Inside an air-cooled robot welding torch, one piece joins neck, nozzle insulator and contact tip. It carries the current and lets the shielding gas out.

From the neck's end face, toward the work:
- The neck is 18 mm outside with a 12 mm bore, threaded M14x1.5 for 20 mm.
- A ceramic insulator, M14x1.5 inside, sits from 4 to 32 mm.
- The contact tip has an M6 stub 8 mm long, and its shoulder must lie at 62 mm.
- A 4 mm wire liner runs through to the tip's stub. Gas arrives round it, 15 l/min.
- The nozzle round it has an 18.5 mm bore, and the gas must enter it beyond the insulator.
- Current: 350 A at 60% duty, or 271 A continuous.
- It must unscrew with a spanner when hot and dirty.

1,500 a year, plus spares.

Three threads, a stepped bore and cross holes in a conducting part point to free-cutting brass, turned from bar. C360 cuts clean threads and carries the current.

An M14 stub 16 mm long enters the neck. A 4 mm collar of the neck's diameter sets the insulator's place, and beyond the insulator's thread the body is 12 mm across, up to the tip's seat at 62 mm.

Gas flows round the liner in an 8.5 mm bore that ends at 42 mm. There it narrows to 5 mm, which centres the liner for the tip. Four 2.5 mm holes at 38 mm, just past the ceramic, let the gas out: 250,000 mm³/s through 19.6 mm² is about 13 m/s.

Those holes are also the weakest section for current, with 39 mm² left and 271 / 39 = 7 A/mm² over a very short length. Flats 10 mm across at the front take the spanner.

CAD program (FreeCAD, mm):

```python
"""Gas diffuser."""

import FreeCAD as App
import Part
from FreeCAD import Vector

NECK_D = 18
GAS_BORE = 8.5


def turned(profile):
    """The solid of a closed profile of (diameter, z) about the z axis."""
    points = [Vector(d / 2, 0, z) for d, z in profile]
    face = Part.Face(Part.makePolygon(points + points[:1]))
    return face.revolve(Vector(0, 0, 0), Vector(0, 0, 1), 360)


LINER_D = 5


def liner_way(start, step, end):
    """A bore in which the gas flows round the liner, narrowing in a drill's point to the one that centres it."""
    point = step + 0.3 * (GAS_BORE - LINER_D)
    return turned([(0, start), (GAS_BORE, start), (GAS_BORE, step), (LINER_D, point), (LINER_D, end), (0, end)])


NECK_THREAD = 14


def flats(across, start, end):
    """What is milled off a round piece for a spanner."""
    return [Part.makeBox(20, 5, end - start, Vector(-10, y, start)) for y in (across / 2, -across / 2 - 5)]


INSULATOR_THREAD = 14
SLEEVE_L = 28
DIFFUSER_D, DIFFUSER_L, DIFFUSER_STUB, DIFFUSER_COLLAR, DIFFUSER_CHAMBER = 12, 62, 16, 4, 42
TIP_STUB = 8
TIP_THREAD = 6
DIFFUSER_FLATS = (10, DIFFUSER_L - 8, DIFFUSER_L)
DIFFUSER_RELIEF = (12, 3)
INSULATOR_RELIEF = (12, 3)

# The outside, with its reliefs and a 1 mm chamfer at each end
diffuser = turned([
    (0, -DIFFUSER_STUB),
    (NECK_THREAD - 2, -DIFFUSER_STUB),
    (NECK_THREAD, -DIFFUSER_STUB + 1),
    (NECK_THREAD, -DIFFUSER_RELIEF[1]),
    (DIFFUSER_RELIEF[0], -DIFFUSER_RELIEF[1]),
    (DIFFUSER_RELIEF[0], 0),
    (NECK_D, 0),
    (NECK_D, DIFFUSER_COLLAR),
    (INSULATOR_RELIEF[0], DIFFUSER_COLLAR),
    (INSULATOR_RELIEF[0], DIFFUSER_COLLAR + INSULATOR_RELIEF[1]),
    (INSULATOR_THREAD, DIFFUSER_COLLAR + INSULATOR_RELIEF[1]),
    (INSULATOR_THREAD, DIFFUSER_COLLAR + SLEEVE_L),
    (DIFFUSER_D, DIFFUSER_COLLAR + SLEEVE_L),
    (DIFFUSER_D, DIFFUSER_L - 1),
    (DIFFUSER_D - 2, DIFFUSER_L),
    (0, DIFFUSER_L),
])
diffuser = diffuser.cut(liner_way(-DIFFUSER_STUB, DIFFUSER_CHAMBER, DIFFUSER_L))
for flat in flats(*DIFFUSER_FLATS):
    diffuser = diffuser.cut(flat)

# The tip's seat
tip_seat = Part.makeCylinder(TIP_THREAD / 2, TIP_STUB + 2, Vector(0, 0, DIFFUSER_L - TIP_STUB - 2))
diffuser = diffuser.cut(tip_seat)

# Gas holes, from the chamber out through the wall
for way in (Vector(1, 0, 0), Vector(-1, 0, 0), Vector(0, 1, 0), Vector(0, -1, 0)):
    hole = Part.makeCylinder(2.5 / 2, DIFFUSER_D / 2, Vector(0, 0, 38) + way, way)
    diffuser = diffuser.cut(hole)

result = diffuser
Part.show(result)
```
